- Carries a lead screw's bearings, and swings as a whole about an upright axis that crosses the screw's. Datum: that crossing; x toward the load.
- Bearings: two 12 × 32 × 10 mm with a 21 mm spacer between them; outer faces at x = 9 and -32. The front outer ring may be touched outside 26 mm diameter.
- A threaded ring M35 × 1.5 enters from behind and clamps them; its thread lies between x = -40.5 and -47.5.
- Pivot bushes: 15 mm bore, from 24.1 to 29 mm above and below. Room ends at +33 and -31.
- Behind, a motor plate is held by four M5 screws at y = ±22, z = ±17, reaching 12.4 mm in.
- It swings 15° either way in a channel 64 mm wide that begins at x = -15.
- Load: 2,000 N along x, both ways.
- As light as practical; 300 a year.

Pivot pins pressed into the block would have only the 8 mm between the bearing seat and the outside to hold them. So the trunnions are one piece with it, milled from 6061-T6; steel would weigh nearly three times as much.

- **Body:** 53 wide, 48 high, from x = -49 to 15. At 15° it clears the channel's rear edge by 32 cos 15° - 15 sin 15° - 26.5 = 0.5 mm. A width of 54 mm would leave only 0.03 mm, less than milling holds, and could strike the channel at the end of the swing. The M5 threads' axes lie 4.5 mm from the sides.
- **Bore:** one 32 mm H7 seat takes both bearings, so they line up. It ends at a shoulder at x = 9 with a 26 mm hole. At 2,000 N the shoulder bears 2,000/273 = 7.3 MPa.
- **Thread:** tapped 13.5 mm deep. Less the tap's lead it is full for 9, and the ring's thread ends 8.5 deep.
- **Trunnions:** 14.97 mm, reaching 32.5 up and 30.5 down, inside the room at both ends. They stay bare where they run, with centre holes in their ends.

CAD program (OpenSCAD, mm):

```openscad
// Bearing block.

$fn = 96;
eps = 0.01;

LEAD_IN = 0.5;  // chamfer at seats and spigots
PITCH = 0.8;  // metric coarse thread, M5
BASE_PIVOT_D = 15;
PIVOT_PLAY = 0.03;  // comes off the trunnion, and is backlash at the load; each bush's bore is sized last, reamed H7 after pressing
CENTRE_D = 5;  // centre holes in the block's trunnions
BLOCK_BACK = -49;
BLOCK_FRONT = 15;
BLOCK_W = 53;  // so wide, it clears the channel's rear edge by 0.5 at 15 degrees
BLOCK_H = 48;
BLOCK_CHAMFER = 3;
BLOCK_TRUNNION_TOP = 32.5;
BLOCK_TRUNNION_BOTTOM = -30.5;
BLOCK_SCREWS = [for (y = [-22, 22], z = [-17, 17]) [y, z]];
BLOCK_TAP_L = 15;
BEARING_D = 32;
BEARING_BORE_SHOULDER = 26;
SHOULDER_X = 9;  // the front bearing's outer ring lies against the block here
RETAINER_D = 35;
RETAINER_PITCH = 1.5;
RETAINER_TAP_L = 13.5;  // less the tap's lead of three pitches, the thread is full for 9
RETAINER_DRILL_L = 16;

length = BLOCK_FRONT - BLOCK_BACK;

// The room of a blind thread that goes up from z = 0; it is drilled three pitches deeper.
module tapped_hole(d, depth) {
    translate([0, 0, -eps]) {
        cylinder(d = d, h = depth + eps);
        cylinder(d = d - PITCH, h = depth + 3 * PITCH + eps);
    }
}

// A trunnion that stands on z = 0, with its lead-in and centre hole.
module trunnion(pivot, length) {
    r = (pivot - PIVOT_PLAY) / 2;
    difference() {
        rotate_extrude()
            polygon([
                [0, -eps], [r, -eps], [r, length - LEAD_IN],
                [r - LEAD_IN, length], [0, length]
            ]);
        translate([0, 0, length - CENTRE_D / 2])
            cylinder(r1 = 0, r2 = CENTRE_D / 2 + eps, h = CENTRE_D / 2 + eps);
    }
}

module section() {
    hull() {
        square([BLOCK_W - 2 * BLOCK_CHAMFER, BLOCK_H], center = true);
        square([BLOCK_W, BLOCK_H - 2 * BLOCK_CHAMFER], center = true);
    }
}

// The stepped bore, from the back face at z = 0 to the front.
module bore() {
    seat = BEARING_D / 2;  // one seat for both 7201 bearings, 32 H7
    seat_end = SHOULDER_X - BLOCK_BACK;
    core = (RETAINER_D - RETAINER_PITCH) / 2;
    rotate_extrude()
        polygon([
            [0, -eps],
            [RETAINER_D / 2, -eps],
            [RETAINER_D / 2, RETAINER_TAP_L],
            [core, RETAINER_TAP_L],
            [core, RETAINER_DRILL_L],
            [seat, RETAINER_DRILL_L + core - seat],  // the seat's lead-in
            [seat, seat_end],
            [BEARING_BORE_SHOULDER / 2, seat_end],
            [BEARING_BORE_SHOULDER / 2, length + eps],
            [0, length + eps]
        ]);
}

translate([BLOCK_BACK, 0, 0])
    rotate([90, 0, 90])
        difference() {
            linear_extrude(length) section();
            bore();
            for (p = BLOCK_SCREWS)
                translate(p) tapped_hole(5, BLOCK_TAP_L);
        }

translate([0, 0, BLOCK_H / 2])
    trunnion(BASE_PIVOT_D, BLOCK_TRUNNION_TOP - BLOCK_H / 2);

translate([0, 0, -BLOCK_H / 2])
    rotate([180, 0, 0])
        trunnion(BASE_PIVOT_D, -BLOCK_TRUNNION_BOTTOM - BLOCK_H / 2);
```
